Rear wall for the steel casing round a furnace's fibre lining. It closes the casing, presses on a soft blanket, and carries the parts behind it. Datum: the chamber's axis, seen from behind; x right, y up.

- Casing edge to weld to: x ±288, y −251.5 to 250 (top of the lining).
- Thermocouple: 8 mm sheath on the axis; flange on two M4 studs at x ±24.
- Two insulators, 30 mm across, on M6 studs at x ±143, y 327.5, level with the heater links. Their leads may push 10 N fore and aft.
- Lead clips on M4 standoffs, body 7.1 mm: x 157 and −129, each at y −110 and 190.
- Earth stud M6: (−240, −170).

The links above the lining must stay within reach from behind. Surroundings: shell walls at x ±323, deck at y −281, a guard at y 360. The plate runs warm, above 70 °C. One per furnace, 300 a year.

A flat plate does all of this. It is laser-cut from 1.5 mm DC01, welded on and then painted for heat.

The body is 584 × 512 mm, so it stands 4 mm or more past the casing all round, which gives a ledge for the weld.

The insulators sit well above the lining. A plate of full height would shut off the heater links, so only two ears go up, each 36 mm wide with a round end, just wider than the insulator. A push of 10 N, 71.5 mm above the body, gives 715 N·mm. On a section of 36 × 1.5 mm (13.5 mm³) that is 53 MPa, which mild steel bears.

The sheath's hole is 10 mm, so the ceramic has 1 mm all round and never touches steel. The other holes take pressed-in studs and standoffs: 4 mm for M4, 6 mm for M6 and 7.1 mm for the standoffs. Nuts then go on from behind, with the lining already in place.

The model, in FreeCAD:

```python
"""Casing back."""

import FreeCAD as App
import Part
from FreeCAD import Vector

SIDES = (-1, 1)
THIN = 1.5
THICK = 2
FOOT_H = 20
BASE_H = 275
DECK_Z = FOOT_H + BASE_H
MOUTH = 250
ROOM_W = 320
HOT = 45
BACKING = 40
LINING = HOT + 2 * BACKING
LINED_W = ROOM_W + 2 * LINING
LINED_H = MOUTH + 2 * LINING
BEARER_H = 30
AXIS_H = BEARER_H + THIN + LINED_H / 2
AXIS_Z = DECK_Z + AXIS_H
ROOF_Z = AXIS_Z + LINED_H / 2
PROBE_D = 8
PROBE_STUDS = 48
ELEMENT_X = 143
ELEMENT_TOP = 90
BRAID_W = 25
BRAID_Z = ROOF_Z + ELEMENT_TOP - BRAID_W / 2
EAR_W = 36
CLIP_ZS = (-110, 190)
CLIP_REACH = 14
STANDOFF_D = 7.1
CASING_EARTH = (-240, -170)


def grid(x_pitch, y_pitch, columns=2, rows=2):
    return [((i - (columns - 1) / 2) * x_pitch, (j - (rows - 1) / 2) * y_pitch) for i in range(columns) for j in range(rows)]


CASING_STUDS = grid(PROBE_STUDS, 0, 2, 1)
POST_ATS = [(-s * ELEMENT_X, BRAID_Z - AXIS_Z) for s in SIDES]
CLIP_ATS = [(x, z) for x, _ in POST_ATS for z in CLIP_ZS]
STANDOFF_ATS = [(x + CLIP_REACH, z) for x, z in CLIP_ATS]


def holes(points, d, reach=THICK):
    """Cylinders to cut as holes, at points of the XY plane and reach deep to both sides of it."""
    return [Part.makeCylinder(d / 2, 2 * reach, Vector(x, y, -reach)) for x, y in points]


def ear(x, y):
    """Ear with a round end about (x, y), rooted in the plate."""
    r = EAR_W / 2
    root = LINED_H / 2
    a = Vector(x - r, root, -THIN)
    b = Vector(x + r, root, -THIN)
    c = Vector(x + r, y, -THIN)
    d = Vector(x - r, y, -THIN)
    outline = Part.Wire([
        Part.LineSegment(a, b).toShape(),
        Part.LineSegment(b, c).toShape(),
        Part.Arc(c, Vector(x, y + r, -THIN), d).toShape(),
        Part.LineSegment(d, a).toShape(),
    ])
    return Part.Face(outline).extrude(Vector(0, 0, THIN))


width, height = LINED_W + 14, LINED_H + 12
back = Part.makeBox(width, height, THIN, Vector(-width / 2, -height / 2, -THIN))
back = back.makeFillet(3, [e for e in back.Edges if e.BoundBox.ZLength > THIN / 2])
back = back.multiFuse([ear(x, y) for x, y in POST_ATS]).removeSplitter()  # ears for the terminal posts
back = back.cut(
    holes([(0, 0)], PROBE_D + 2)
    + holes(CASING_STUDS, 4)
    + holes([CASING_EARTH, *POST_ATS], 6)
    + holes(STANDOFF_ATS, STANDOFF_D)
)

result = back
Part.show(result)
```
